Design the lid over the lever chamber of a locking air cylinder; 600 are needed a year. With x from the body's rear face, y from its middle and z from its underside, the lid lies in a bed from x 7.5 to 80.5, across the full 99 mm width, between z 42 and the top face at z 50. A land 37 mm wide rises to z 46.5 as far as x 20. From there to x 74.5 the body has metal under the lid only on two ribs, y 9.5 to 23.2 on each side from x 53.5, and outside y ±37.3 from x 64; from y 23.2 to 37.3 on each side it stays open to x 77.5.

The lid carries the upper ends of two lever pivots, in 10 mm bushes at x 41.5, y ±15.5, each loaded sideways with up to 750 N. It also holds a 4.8 mm slotted guide plate whose lower face is at z 41.2, and which can be pushed rearward with 360 N. In plan the plate widens from 26 mm at x 20.3 to 74 mm at x 38; from x 51.7 it runs on as a tongue 17 mm wide to x 68.2 and two prongs, y 23.5 to 37 on each side, to x 77.2. The 6 mm end of a pin stands 1.1 mm above that plate and travels along y 0, between x 28 and 58. Side plates screw to its edges with M4 at x 11.5 and 61.5, z 45. It must come off for service and go back in exactly the same place. Weld spatter falls on it.

The lid has to place two pivots, so it is a machined part: 6061-T6 plate, milled on both faces and anodised. It is 8 mm thick to finish flush with the body.

A pocket 4 mm deep takes the guide plate and leaves 4 mm for the bush seats, which hold a position of 0.02 mm. A groove 1.4 mm deeper clears the travelling pin end. Over the land the lid thins to 3.4 mm, so no screw head is placed there.

Two 5 mm dowels locate it, and six M5 screws carry the load by friction. At about 5 kN each and a friction of 0.1 they hold 3 kN, against roughly 1.3 kN from both pivots and the guide plate. The screw heads are sunk 5.3 mm, below the top face.

Two M6 threads let a fitter jack the lid evenly off its dowels. A 0.4 mm chamfer leads its lower edges into the bed, with 0.1 mm gap at each end.

The model, in FreeCAD:

```python
"""Cover. In the housing's x and y; its underside is z = 0."""

import math
import FreeCAD as App
import Part
from FreeCAD import Vector

DRILL_POINT = 140
SIDES = (1, -1)  # far, near
WIDTH = 99
HEIGHT = 50
MID = HEIGHT / 2
EDGE = 0.3  # broken edges
BED_REAR, BED_FRONT, COVER_T, COVER_GAP = 7.5, 80.5, 8, 0.1
BED_Z = HEIGHT - COVER_T
COVER_LEAD = 0.4
LAND_W, LAND_Z, LAND_R = 37, 46.5, 3.5  # the body's land
REAR_ROW = 13.5
INNER_Y = 15
OUTER_SCREWS, INNER_SCREWS = [(REAR_ROW, 25), (72, 43.5)], [(63.5, INNER_Y), (58.5, -INNER_Y)]
COVER_SCREWS = [(x, s * y) for x, y in OUTER_SCREWS for s in SIDES] + INNER_SCREWS
COVER_CLEAR_D, COVER_SINK_D, COVER_SINK, COVER_SINK_MOUTH = 5.5, 10, 5.3, 10.3
DOWEL_D = 5
DOWEL_MOUTH = 5.4
DOWEL_SLIP = 0.02
REAR_DOWEL, FRONT_DOWEL = (REAR_ROW, 6), (70.5, -INNER_Y)
JACK_HOLES = [(REAR_ROW, -INNER_Y), (73.5, INNER_Y)]  # M6, to jack the cover off its dowels
JACK_THREAD = (6, COVER_T + 2, 5, COVER_T + 4, 6.5)  # d, depth, core, core_depth, mouth
CHAMBER_REAR = 20
CHAMBER_R = 5.5
RAM_WAY_INNER, RAM_WAY_OUTER, RAM_WAY_FRONT = 23.2, 37.3, 77.5  # sides and front of the pocket's two prongs
PIVOT_X, PIVOT_Y = 41.5, 15.5
PIVOTS = [(PIVOT_X, s * PIVOT_Y) for s in SIDES]
PIVOT_BUSH_D = 10
PIVOT_MOUTH = 10.5
POCKET_DEPTH, POCKET_REAR_W, POCKET_SHOULDER_X, NOTCH_X, NOTCH_R, TONGUE_W, TONGUE_FRONT = 4, 26, 38, 52, 6, 17.6, 68.5
TRACK_W, TRACK_DEPTH = 10, 1.4  # in the pocket's floor, for the travelling pin end
OVERRUN = 0.6  # the groove runs on so far past the pin's front position
SHORT_ARM = 13
REST_ANGLE = 268.5
TOGGLE_PITCH = 17
PISTON_STROKE = 30  # the pin end's travel


def polar(radius, angle, about=(0, 0)):
    return about[0] + radius * math.cos(math.radians(angle)), about[1] + radius * math.sin(math.radians(angle))


KNEE = polar(SHORT_ARM, REST_ANGLE, PIVOTS[0])
CROSS = (KNEE[0] + math.sqrt(TOGGLE_PITCH**2 - KNEE[1] ** 2), 0)
TRACK_ENDS = (CROSS[0] - PISTON_STROKE, CROSS[0] + OVERRUN)  # x of the centres of the groove's two round ends
PLATE_X = 36.5
PLATE_PITCH_X, PLATE_PITCH_Z = 50, 40
PLATE_THREAD = (4, 10.5, 3.3, 13, 4.4)
PLATE_SCREW_X = [PLATE_X + s * PLATE_PITCH_X / 2 for s in SIDES]


def land_outline(gap=0):
    """The land behind the chamber, from the near side to the far side; with a gap, the cover's pocket over it."""
    w, root = LAND_W / 2 + gap, BED_REAR + gap
    near = [(root, -w - 2 * LAND_R, 0), (root, -w, LAND_R - gap), (CHAMBER_REAR + gap, -w, LAND_R + gap)]
    return near + [(x, -y, r) for x, y, r in reversed(near)]


def guide_pocket():
    """The guide plate's pocket, counterclockwise from its rear wall: a tongue in the middle and a prong on each side."""
    near = [(CHAMBER_REAR, -POCKET_REAR_W / 2, CHAMBER_R), (POCKET_SHOULDER_X, -RAM_WAY_OUTER, CHAMBER_R), (RAM_WAY_FRONT, -RAM_WAY_OUTER, CHAMBER_R), (RAM_WAY_FRONT, -RAM_WAY_INNER, CHAMBER_R),
            (NOTCH_X, -RAM_WAY_INNER, NOTCH_R), (NOTCH_X, -TONGUE_W / 2, NOTCH_R), (TONGUE_FRONT, -TONGUE_W / 2, CHAMBER_R)]
    return near + [(x, -y, r) for x, y, r in reversed(near)]


def rounded(corners):
    """A closed outline with its corners rounded."""
    points = [Vector(x, y, 0) for x, y, _ in corners]
    bends = []  # start, middle and end of each corner
    for i, (x, y, radius) in enumerate(corners):
        p = points[i]
        if radius:
            back = (points[i - 1] - p).normalize()
            ahead = (points[(i + 1) % len(points)] - p).normalize()
            half = back.getAngle(ahead) / 2
            run = radius / math.tan(half)
            middle = p + (back + ahead).normalize() * (radius / math.sin(half) - radius)
            bends.append((p + back * run, middle, p + ahead * run))
        else:
            bends.append((p, p, p))
    edges = []
    for i, (start, middle, end) in enumerate(bends):
        if corners[i][2]:
            edges.append(Part.Arc(start, middle, end).toShape())
        edges.append(Part.LineSegment(end, bends[(i + 1) % len(bends)][0]).toShape())
    return Part.Face(Part.Wire(edges))


def turned(section):
    """A section turned about z."""
    points = [Vector(x, 0, z) for x, z in section]
    face = Part.Face(Part.makePolygon(points + points[:1]))
    return face.revolve(Vector(0, 0, 0), Vector(0, 0, 1), 360)


def point_length(d):
    return d / 2 / math.tan(math.radians(DRILL_POINT / 2))


def drilled(hole):
    """What a threaded hole takes away, below z = 0."""
    d, depth, core_d, core_depth, mouth = hole
    r, core, lead = d / 2, core_d / 2, (mouth - d) / 2
    tip = core_depth + point_length(core_d)
    return turned([(0, 0), (r + lead, 0), (r, -lead), (r, -depth), (core, -depth), (core, -core_depth), (0, -tip)])


def facing(at, outward):
    """The place of a hole or screw on a face."""
    return App.Placement(Vector(*at), App.Rotation(Vector(0, 0, 1), Vector(*outward)))


def plate_screw_places(z):
    return [facing((x, s * WIDTH / 2, z), (0, s, 0)) for s in SIDES for x in PLATE_SCREW_X]


def slot(ends, y, width):
    r = width / 2
    a, b = ends
    return Part.Face(Part.Wire([
        Part.LineSegment(Vector(a, y - r, 0), Vector(b, y - r, 0)).toShape(),
        Part.Arc(Vector(b, y - r, 0), Vector(b + r, y, 0), Vector(b, y + r, 0)).toShape(),
        Part.LineSegment(Vector(b, y + r, 0), Vector(a, y + r, 0)).toShape(),
        Part.Arc(Vector(a, y + r, 0), Vector(a - r, y, 0), Vector(a, y - r, 0)).toShape(),
    ]))


def pivot_seat(wall):
    """Seat of a pivot bush through a wall, from the pocket's floor at z = 0 downward."""
    r, lead = PIVOT_BUSH_D / 2, (PIVOT_MOUTH - PIVOT_BUSH_D) / 2
    return turned([(0, 0), (r + EDGE, 0), (r, -EDGE), (r, lead - wall), (r + lead, -wall), (0, -wall)])


def screw_hole():
    """Clearance and sink of a cover screw, from the cover's top at z = 0 downward."""
    clear, sink, mouth = COVER_CLEAR_D / 2, COVER_SINK_D / 2, COVER_SINK_MOUTH / 2
    end = -COVER_T - 1
    return turned([(0, 0), (mouth, 0), (sink, sink - mouth), (sink, -COVER_SINK), (clear, -COVER_SINK), (clear, end), (0, end)])


def dowel_hole():
    """A dowel's slip hole, from the cover's top at z = 0 downward."""
    r, mouth = (DOWEL_D + DOWEL_SLIP) / 2, DOWEL_MOUTH / 2
    end = -COVER_T - 1
    return turned([(0, 0), (mouth, 0), (r, r - mouth), (r, end), (0, end)])


rear, front = BED_REAR + COVER_GAP, BED_FRONT - COVER_GAP
cover = Part.makeBox(front - rear, WIDTH, COVER_T, Vector(rear, -WIDTH / 2, 0))
cover = cover.makeChamfer(EDGE, [e for e in cover.Edges if e.CenterOfMass.z > COVER_T - 0.01])
cover = cover.makeChamfer(COVER_LEAD, [e for e in cover.Edges if e.CenterOfMass.z < 0.01])

pocket = land_outline(COVER_GAP)
ends = [(0, y, 0) for _, y, _ in (pocket[-1], pocket[0])]
cover = cover.cut(rounded(pocket + ends).extrude(Vector(0, 0, LAND_Z - BED_Z + COVER_GAP)))
cover = cover.cut(rounded(guide_pocket()).extrude(Vector(0, 0, POCKET_DEPTH)))
track = slot(TRACK_ENDS, 0, TRACK_W).translated(Vector(0, 0, POCKET_DEPTH))
cover = cover.cut(track.extrude(Vector(0, 0, TRACK_DEPTH)))

seat = pivot_seat(COVER_T - POCKET_DEPTH)
holes = [seat.transformed(facing((x, y, POCKET_DEPTH), (0, 0, -1)).toMatrix()) for x, y in PIVOTS]
holes += [screw_hole().translated(Vector(x, y, COVER_T)) for x, y in COVER_SCREWS]
holes += [dowel_hole().translated(Vector(x, y, COVER_T)) for x, y in (REAR_DOWEL, FRONT_DOWEL)]
holes += [drilled(JACK_THREAD).translated(Vector(x, y, COVER_T)) for x, y in JACK_HOLES]
holes += [drilled(PLATE_THREAD).transformed(place.toMatrix()) for place in plate_screw_places(MID + PLATE_PITCH_Z / 2 - BED_Z)]
for hole in holes:
    cover = cover.cut(hole)

result = cover.removeSplitter()
Part.show(result)
```
